Fence the spinning blades of a robotic mower from above and all round, yet let the grass in at the front. The guard rides up and down with the cutter.

Datum: the spindle axis and the blades' underside. The blades sweep 180 mm. Their disc's highest points are 12 mm up at 63.5 mm radius, and its hub is 38 mm across up to 15 mm. The motor's cup has its underside at 30 mm. Four screw heads there reach out to 23 mm radius and must stay accessible. From the cup hang three 8 mm bosses, with faces at 20 mm, on 31.5 mm radius at 70, 180 and 290°; 180° is the front. They take 3.9 mm screws from below.

Room: the chassis floor is 34 mm up, but 104 mm behind the axis it steps down to 8 mm up. Castors swing to within 107 mm of the axis. If the rim catches a root, the wheels push with up to 50 N. Wet clippings, thrown grit; 30,000 a year.

Knocks and wet grass suit plain polypropylene: tough, cheap and easy to scrape clean. It is moulded as a hood with 3 mm walls and 198 mm outside diameter. Beside the blades the wall stands about 5 mm clear of their tips.

The rim reaches 4 mm below the blades. At the front it is cut back to 3 mm above their underside, over a width of about 155 mm, so standing grass meets the edge. Grass at the outer ends of the cut is bent by the rim first; that is the price of covering the sides.

The middle is open to 24 mm radius, so the motor's screws can be reached. Three wells take the bosses, and their uneven angles allow only the position with the mouth in front. Twelve low ribs stiffen the top.

A 50 N snag, 24 mm below the screw seats, makes 1.2 N m. Over the 42 mm between the front boss and the rear pair that is about 28 N of pull.

The model, in build123d:

```python
"""Blade guard. Its middle is open round the motor's screws; three wells take the bosses of the cup.
z = 0 is the ground at the highest cut, 50 mm below the blades' underside; the front is toward -x."""

import math
from build123d import *

WALL = 3  # the floor of the screw wells
DRAFT = 1
SCREW_CLEAR = 4.5
SCREW_BOSS = 8
POST_D = 13
CUT_HIGH = 50
CUP_R = 38
CUP_Z0 = 80
MOTOR_PCD = 38
GUARD_R = 99
GUARD_T = 3
GUARD_TOP, GUARD_LOW, MOUTH_X, MOUTH_Z = CUP_Z0 - 0.4, CUT_HIGH - 4, -60, CUT_HIGH + 3  # the rim reaches under the blades, but for a mouth that lets the grass in
GUARD_SCREW_R, GUARD_SCREW_ANGLES, GUARD_SEAT = 31.5, (70, 180, 290), 70  # spaced to go on one way only


def tan(degrees):
    return math.tan(math.radians(degrees))


def polar(r, degrees):
    return r * math.cos(math.radians(degrees)), r * math.sin(math.radians(degrees))


def peg(x, y, z0, z1, d, draft=DRAFT):
    """A round that is d across at z1 and widens toward z0."""
    base, plane = d / 2 + abs(z1 - z0) * tan(draft), Plane((x, y, z0), z_dir=(0, 0, 1 if z1 > z0 else -1))
    return Solid.make_cone(base, d / 2, abs(z1 - z0), plane) if draft else Solid.make_cylinder(d / 2, abs(z1 - z0), plane)


def outline(profile):
    """A polygon; a third number rounds that corner."""
    with BuildSketch() as shape:
        Polygon(*(corner[:2] for corner in profile), align=None)
        for x, y, radius in (corner for corner in profile if len(corner) > 2):
            fillet(shape.vertices().sort_by_distance((x, y, 0))[0], radius)
    return shape.sketch


def across(width, *profile):
    """A profile of (x, z) drawn out evenly to both sides."""
    with BuildPart() as form:
        with BuildSketch(Plane.XZ):
            add(outline(profile))
        extrude(amount=width / 2, both=True)
    return form.part


def stack(*levels):
    """Flat outlines (z, points), joined by straight faces."""
    return Solid.make_loft([Wire.make_polygon([(*p, z) for p in points]) for z, points in levels], True)


def oblong(x0, x1, half):
    return [(x0, -half), (x1, -half), (x1, half), (x0, half)]


GUARD_SCREWS = [polar(GUARD_SCREW_R, angle) for angle in GUARD_SCREW_ANGLES]


def guard_mouth(grow=0):
    return across(300, (-150, GUARD_LOW - 1), (MOUTH_X + 9 + grow, GUARD_LOW - 1), (MOUTH_X + grow, MOUTH_Z + grow), (-150, MOUTH_Z + grow))


r, top, eye = GUARD_R, GUARD_TOP, MOTOR_PCD / 2 + 5
with BuildPart() as guard:
    with BuildSketch(Plane.XZ) as wall:
        Polygon((eye, top), (r - 24, top), (r - 3, top - 12), (r, GUARD_LOW), (r - GUARD_T, GUARD_LOW), (r - 2.6 - GUARD_T, top - 14), (r - 24.8, top - GUARD_T), (eye, top - GUARD_T), align=None)
        fillet(wall.vertices().filter_by(lambda v: v.X > 30 and v.Y > GUARD_LOW + 1), 6)
    revolve(axis=Axis.Z)
    with PolarLocations(0, 12):
        add(stack((top - 1, oblong(CUP_R + 2, r - 27, 1)), (top + 3, oblong(CUP_R + 2.2, r - 31, 0.85))))
    add([peg(x, y, top - 1, GUARD_SEAT - WALL, POST_D) for x, y in GUARD_SCREWS])
    add([*(peg(x, y, top + 1, GUARD_SEAT, SCREW_BOSS + 0.4, 2) for x, y in GUARD_SCREWS), *(peg(x, y, GUARD_SEAT - 4, top, SCREW_CLEAR, 0) for x, y in GUARD_SCREWS), guard_mouth()], mode=Mode.SUBTRACT)

result = guard.part
```
